The camera head of a sewer crawler needs a watertight front that lets the lens see out and four LEDs shine out.

Datum: the lens axis at the head's front face.
- Head: 50 wide, 54 high, opening 38 × 38 with 6.5 mm corners, M2.5 threads at (±21.5, ±22.5).
- LED board against this part's back: LEDs at (±13.5, ±9), 2.2 mm holes at (±14.8, ±14.8), two screw heads 2 mm high at (±12.5, 0).
- Lens: 14 mm across, reaching 4.9 mm forward.
- Window: 21 × 2.5.
- Light pipes: 5 mm, with heads 6.8 × 0.7 whose front lies 5.4 mm forward. Port glasses: 8.9 × 2, bonded.
- A flat steel clamp covers the front.
- The head swings inside a fork, which limits this part to 8.5 mm in thickness.
- 10 m of water, sewage; 120 a year.

Every opening needs its own seat at a set depth, so the plate is milled from aluminium and anodised black. It is 8 mm thick and has the head's outline.

At the front, a 21.2 mm pocket 2.5 mm deep brings the window flush, so the flat clamp presses it on an O-ring in the pocket's floor. A 15 mm hole clears the lens. Each LED has its own port: a 9 mm pocket for the glass, a 7 mm step 0.8 mm deep for the light pipe's head, and a 6 mm hole. The port glasses lie 0.5 mm below the front, so the clamp can't load their bond. About 1.1 mm of metal separates them from the window's pocket.

At the back, a 29.5 mm recess 2.5 mm deep clears the screw heads. An O-ring groove runs round the head's opening. The four M2.5 holes lie outside it and the board's four blind M2 threads inside, so no screw makes a leak.

CAD program (build123d, mm):

```python
"""Face plate. x is to the right, y forward and z up, from the axis on which the head swings; the head's front face, the brief's datum, is at y = 22."""

from build123d import *

SIDES = (-1, 1)
RIGHT = (1, 0, 0)
FRONT = (0, 1, 0)
REAR = (0, -1, 0)
DOWN = (0, 0, -1)
PITCH = {1.6: 0.35, 2: 0.4, 2.5: 0.45, 3: 0.5, 4: 0.7, 5: 0.8, 6: 1}  # ISO 261 coarse
GROOVES = {2: (2.7, 1.5), 1.5: (2.1, 1.15), 1: (1.3, 0.78)}  # O-ring cord: groove width and depth
CORNER = 6.5  # inside corners of deep pockets
HEAD_X = 25
HEAD_Z = 27
HEAD_Y = (-30, 22)
HEAD_ROOM = 19
HEAD_SCREW = (21.5, 22.5)
FACE_T, WINDOW_D, WINDOW_T, LED_BOARD_SCREW, MODULE_SCREW_X = 8, 21, 2.5, 14.8, 12.5
LENS_WAY_D, FACE_ROOM, PORT_D, PORT_GLASS_D, PORTS = 15, (29.5, 2.5), 6, 9, [(s * 13.5, t * 9) for s in SIDES for t in SIDES]  # each LED has a port of its own
PIPE_SEAT = (7, 0.8)


def at(point, z, x=None):
    """A place with its z axis, and its x axis if that matters."""
    return Location(Plane(point, x_dir=x, z_dir=z))


def section(points):
    """Half section of a turned shape, from (diameter, z) corners."""
    with BuildSketch(Plane.XZ) as half:
        with BuildLine():
            Polyline([(d / 2, z) for d, z in points], close=True)
        make_face()
    return half.sketch


def turned(points):
    with BuildPart() as piece:
        revolve(section(points), Axis.Z)
    return piece.part


def holes(points, out, steps, lead=0):
    """Holes in a face that looks along out, from (diameter, depth) corners."""
    d = steps[0][0]
    mouth = [(d + 2 * lead, 0), (d, lead)] if lead else [(d, 0)]
    corners = [(0, 0), *mouth, *steps, *([(0, steps[-1][1])] if steps[-1][0] else [])]
    tool = turned([(d, -deep) for d, deep in corners])
    with Locations(*[at(p, out) for p in points]):
        add(tool, mode=Mode.SUBTRACT)


def drilled(points, out, d, deep, lead=0):
    holes(points, out, [(d, deep)], lead)


def tapped(points, out, m, deep):
    """Blind threads, with the tap drill two pitches deeper."""
    core, floor = m - PITCH[m], deep + 2 * PITCH[m]
    holes(points, out, [(m, deep), (core, deep), (core, floor), (0, floor + 0.3 * core)])


def pad(plane, size, height, radius=0, centre=(0, 0), mode=Mode.ADD):
    """A rectangular boss or pocket with round corners."""
    with BuildSketch(plane) as outline:
        with Locations(centre):
            RectangleRounded(*size, radius) if radius else Rectangle(*size)
    extrude(outline.sketch, height, mode=mode)


def rounded_rectangle(width, length, radius):
    with BuildSketch() as outline:
        RectangleRounded(width, length, radius)
    return outline.sketch


def stadium(apart, radius):
    """Two half circles, apart along y."""
    with BuildSketch() as outline:
        SlotCenterToCenter(apart, 2 * radius, rotation=90) if apart else Circle(radius)
    return outline.sketch


def groove(place, line, cord):
    """O-ring groove in the face at place; line(grow) is its middle line, moved outward by grow."""
    width, depth = GROOVES[cord]
    with BuildPart() as tool:
        extrude(line(width / 2), depth, dir=DOWN)
        extrude(line(-width / 2), depth, dir=DOWN, mode=Mode.SUBTRACT)
    add(place * tool.part, mode=Mode.SUBTRACT)


face_seal_line = lambda grow: rounded_rectangle(2 * (HEAD_ROOM + 2 + grow), 2 * (HEAD_ROOM + 2 + grow), CORNER + 2 + grow)
round_line = lambda ring: lambda grow: stadium(0, (ring[0] + ring[1]) / 2 + grow)
WINDOW_RING = (17, 1.5)
FACE_SEAL_AT = at((0, HEAD_Y[1], 0), REAR, RIGHT)
WINDOW_SEAL_AT = at((0, HEAD_Y[1] + FACE_T - WINDOW_T, 0), FRONT, RIGHT)
LED_BOARD_DRILLS = [(14.5, [(0, 0)]), (2.2, [(s * LED_BOARD_SCREW, t * LED_BOARD_SCREW) for s in SIDES for t in SIDES]), (2.2, [(s * MODULE_SCREW_X, 0) for s in SIDES])]
HEAD_SCREWS = [(s * HEAD_SCREW[0], t * HEAD_SCREW[1]) for s in SIDES for t in SIDES]

rear = HEAD_Y[1]
with BuildPart() as plate:
    pad(Plane.XZ.offset(-rear), (2 * HEAD_X, 2 * HEAD_Z), -FACE_T, 3)
    holes([(0, rear + FACE_T, 0)], FRONT, [(WINDOW_D + 0.2, WINDOW_T), (LENS_WAY_D, WINDOW_T), (LENS_WAY_D, FACE_T)])
    holes([(x, rear + FACE_T, z) for x, z in PORTS], FRONT, [(PORT_GLASS_D, WINDOW_T), (PORT_D, WINDOW_T), (PORT_D, FACE_T)])  # the bonded glasses lie clear of the clamp
    drilled([(x, rear + FACE_T - WINDOW_T, z) for x, z in PORTS], FRONT, *PIPE_SEAT)
    drilled([(0, rear, 0)], REAR, *FACE_ROOM)
    groove(WINDOW_SEAL_AT, round_line(WINDOW_RING), 1.5)
    groove(FACE_SEAL_AT, face_seal_line, 1.5)
    drilled([(x, rear, z) for x, z in HEAD_SCREWS], REAR, 2.7, FACE_T)
    tapped([(x, rear, z) for x, z in LED_BOARD_DRILLS[1][1]], REAR, 2, 4.1)

result = plate.part
```
